A camera on a robot's wrist gets its lead through a flexible conduit, 16.6 mm across, which also carries an air hose. The conduit swings with the wrist and would tear at the plug. Design the stay that holds it; a separate cap closes over it. Five a year.

Origin: centre of the camera's mounting face, x into the camera, z toward the tool. The camera fills x 0 to 60, y ±30, z ±38.5. Its bracket is 6 mm thick behind that face. The two lower M4 screws, at y ±16, z −24, may be lengthened to pass through your part behind the bracket. The plug, 16 mm across, leaves the underside at x 18, y −10.

The conduit's axis passes through x 72, y −10, z −80, running outward and down at 45°. The cap closes from +y, with two 2.9 mm tapping screws 25 mm apart, across the conduit. A snag pulls with 50 N in any direction. Outdoors.

The stay has to reach round the camera from its back to a slanted clamp, with two screws to hang on. That shape suits a PA12 powder print, with no tooling for five a year.

An 8 mm pad lies behind the bracket on the two M4 screws. From it an arm, 10 mm thick and 16 deep, runs under the camera with 0.5 mm of air. I keep the arm at y −30 to −20, level with the camera's flank: it stands out no further than the camera and passes the plug with 2 mm to spare.

At the pad the arm sees 50 N over about 85 mm. Bent sideways, its weak way, that is 4,250/267 = 16 MPa, well within PA12.

The saddle's bore is 16.2 mm, 0.4 under the conduit, and its face stops 0.5 mm short of the conduit's middle so that the cap can squeeze. The 2.3 mm pilot holes run right through the 19.5 mm behind it.

The model, in CadQuery:

```python
"""Conduit stay. It hangs on the camera's two lower screws, and takes the conduit's pull and twist off the camera's plug and the hose."""

import math

import cadquery as cq

CONDUIT_D = 16.6
CAMERA = (60, 60, 77)
CAMERA_SCREWS = (32, 24)
WING_T, CAMERA_PLUG = 6, (18, -10)
STAY_T, STAY_AT, STAY_LEAN, STAY_CLAMP, STAY_SCREWS, STAY_GRIP = 8, (72, -80), 45, (6, 34, 12), 25, 0.4  # the conduit's clamp below the camera
CLEAR = {2.5: 2.9, 3: 3.4, 4: 4.5, 5: 5.5, 6: 6.6, 8: 9}  # ISO 273

lean = math.radians(STAY_LEAN)
STAY_EYE = cq.Plane(
    origin=(STAY_AT[0], CAMERA_PLUG[1], STAY_AT[1]),
    xDir=(0, 1, 0),
    normal=(-math.sin(lean), 0, math.cos(lean)),
)

_, long, wide = STAY_CLAMP
back, under, flank = -WING_T - STAY_T, -CAMERA[2] / 2 - 0.5, -CAMERA[1] / 2
head = [STAY_EYE.toWorldCoords((0, y * long / 2, z * wide / 2)) for y, z in ((-1, 1), (-1, -1), (1, -1), (1, 1))]

# side plate
stay = (
    cq.Workplane("XZ", origin=(0, flank, 0))
    .polyline([
        (back, under),
        (CAMERA[0] - 4, under),
        *[(corner.x, corner.z) for corner in head],
        (CAMERA[0] / 2, under - 16),
        (back, under - 16),
    ])
    .close()
    .extrude(-10)
    .edges("|Y")
    .filter(lambda e: abs(e.Center().z - under + 16) < 0.1)
    .fillet(8)
)

# back plate, with the camera's two lower screws
back_plate = cq.Workplane(origin=(back, flank, under - 8)).box(
    STAY_T,
    CAMERA_SCREWS[0] / 2 + 6 - flank,
    6 - CAMERA_SCREWS[1] - (under - 8),
    centered=False,
)
camera_holes = (
    cq.Workplane("YZ", origin=(back, 0, 0))
    .pushPoints([(side * CAMERA_SCREWS[0] / 2, -CAMERA_SCREWS[1]) for side in (1, -1)])
    .circle(CLEAR[4] / 2)
    .extrude(-back)
)
stay = stay.union(back_plate).cut(camera_holes)

# the conduit's half of the clamp, with its screw holes
depth = flank - CAMERA_PLUG[1]
clamp = cq.Workplane(STAY_EYE).center(depth, 0).box(-0.5 - depth, long, wide, centered=(False, True, True))
conduit = cq.Workplane(STAY_EYE).circle((CONDUIT_D - STAY_GRIP) / 2).extrude(wide, both=True)
clamp_holes = (
    cq.Workplane(cq.Plane(origin=STAY_EYE.origin, xDir=STAY_EYE.yDir, normal=STAY_EYE.xDir * -1))
    .pushPoints([(-STAY_SCREWS / 2, 0), (STAY_SCREWS / 2, 0)])
    .circle(2.3 / 2)
    .extrude(-flank)
)
stay = stay.union(clamp).cut(conduit).cut(clamp_holes)

result = stay
```
